In a toy car's battery holder, this contact joins the plus end of one AA cell to the minus end of its neighbour, 15 mm away. It lies against the inside of a plastic end wall 1.4 mm thick. On the first cell's axis the wall has a 2.6 mm hole for a 2.5 mm tubular rivet, whose 4 mm head touches the cell. On the second axis there is a 1.6 mm hole, and a coil spring of 5.3 mm outside diameter and 0.45 mm wire is soldered to the contact there. A rib crosses the wall 3.7 mm above the first axis, and the floor lies 7.1 mm below both. The contact carries 1.3 A and must not swing about the rivet when cells are pushed in. It is used in dry rooms, and 90,000 are needed a year.

One rivet fixes only one end, so the other end needs something to stop it swinging. I stamp the link from 0.3 mm brass and nickel plate it. Brass solders well, and 15 mm of a strip 7 mm wide has only about 0.4 milliohm, so 1.3 A loses less than a millivolt.

The outline is a slot with round ends, 22 × 7 mm. Its 3.5 mm end radius passes under the rib and gives the 5.3 mm spring a full seat. The rivet hole is 2.6 mm.

At the spring end a tongue 1.4 mm wide is lanced out of the strip and bent back into the wall's small hole. Its diagonal is 1.43 mm, so it enters the 1.6 mm hole freely, and it stands 1.45 mm behind the strip, about the wall's thickness. The slot it leaves ends 1.6 mm from the spring's axis, inside the coil's 2.2 mm inner radius, so the solder seat stays whole.

CAD program (FreeCAD, mm):

```python
"""Cell link. Joins one cell's plus eyelet to the next cell's spring; a tongue under the spring stands in the wall and keeps it from swinging"""

import FreeCAD as App
import Part
from FreeCAD import Vector
import math

CELL_PITCH = 15
EYELET_HOLE = 2.6
STRIP, CONTACT_D = 0.3, 7
TONGUE_WIDTH, TONGUE_LENGTH = 1.4, 1.6

r = CONTACT_D / 2
outline = Part.Wire([
    Part.LineSegment(Vector(0, -r, 0), Vector(CELL_PITCH, -r, 0)).toShape(),
    Part.Arc(Vector(CELL_PITCH, -r, 0), Vector(CELL_PITCH + r, 0, 0), Vector(CELL_PITCH, r, 0)).toShape(),
    Part.LineSegment(Vector(CELL_PITCH, r, 0), Vector(0, r, 0)).toShape(),
    Part.Arc(Vector(0, r, 0), Vector(-r, 0, 0), Vector(0, -r, 0)).toShape(),
])
link = Part.Face(outline).extrude(Vector(0, 0, STRIP))
link = link.cut(Part.makeCylinder(EYELET_HOLE / 2, STRIP + 2, Vector(0, 0, -1)))
link = link.cut(Part.makeBox(TONGUE_LENGTH, TONGUE_WIDTH, STRIP + 2, Vector(CELL_PITCH, -TONGUE_WIDTH / 2, -1)))

# Tongue, bent down out of its window with a rounded outer corner
t = STRIP / 2
y = -TONGUE_WIDTH / 2
bottom = t - TONGUE_LENGTH
k = t * math.sqrt(0.5)
p1 = Vector(CELL_PITCH - t, y, bottom)
p2 = Vector(CELL_PITCH + t, y, bottom)
p3 = Vector(CELL_PITCH + t, y, t)
p4 = Vector(CELL_PITCH, y, STRIP)
p5 = Vector(CELL_PITCH - t, y, STRIP)
profile = Part.Wire([
    Part.LineSegment(p1, p2).toShape(),
    Part.LineSegment(p2, p3).toShape(),
    Part.Arc(p3, Vector(CELL_PITCH + k, y, t + k), p4).toShape(),
    Part.LineSegment(p4, p5).toShape(),
    Part.LineSegment(p5, p1).toShape(),
])
tongue = Part.Face(profile).extrude(Vector(0, TONGUE_WIDTH, 0))

result = link.fuse(tongue).removeSplitter()
Part.show(result)
```
